Please design the holder for the moving end of an energy chain. The chain is round, 40 mm across, and rolls on the floor under a carriage that travels 2.9 m. Its upper run ends with its axis horizontal, 282 mm above the floor.

The chain's own end fitting has a foot 100 mm wide and 60 mm high, with two 6.6 mm holes 40 mm either side of the axis. A supply cable, a bus cable and an air hose come out of the chain there and must carry on straight through.

Above it runs a steel channel with a vertical side face from 490 to 550 mm above the floor, square to the chain. Allow for a pull of 200 N along the chain. One per machine, 60 a year.

The channel's face and the chain's fitting are parallel, so a flat plate hanging from one to the other does the job without a bend. I cut it by laser from 10 mm S235, drill and tap it in a jig, and weld it to the channel.

It is 110 mm wide, 5 mm more than the fitting on each side. It runs from 237 to 540 mm above the floor: 15 mm below the fitting's foot, and 50 mm up the channel's side, which leaves 10 mm below the channel's top for a weld.

A 40 mm hole on the chain's axis lets the cables and hose straight through. Beside it are two M6 threads, 40 mm either side, and 10 mm of plate gives them ample depth. The 200 N pull acts 208 mm below the channel: 42 N m on a 110 x 10 section, or 23 MPa.

The part in CadQuery (millimetres):

```python
"""Loop bracket. Holds the moving end of the energy chain; y is up."""

import cadquery as cq

FRAME_Z = 410
FRAME_H = 160
FRAME_TOP = FRAME_Z + FRAME_H / 2
MID = (80, 60, 6)  # a channel, open downward, that is the cable duct too
MID_TOP = FRAME_TOP + MID[1]
LOOP_Z = 282
LOOP_D = 40

bottom, top = LOOP_Z - 45, MID_TOP - 10

result = (
    cq.Workplane("XY")
    .center(0, (bottom + top) / 2)
    .rect(110, top - bottom)
    .extrude(10)
    .edges("|Z")
    .edges("<Y")
    .fillet(10)
    .faces(">Z")
    .workplane(origin=(0, LOOP_Z, 0))
    .hole(LOOP_D)
    .pushPoints([(-40, 0), (40, 0)])
    .hole(6)
)
```
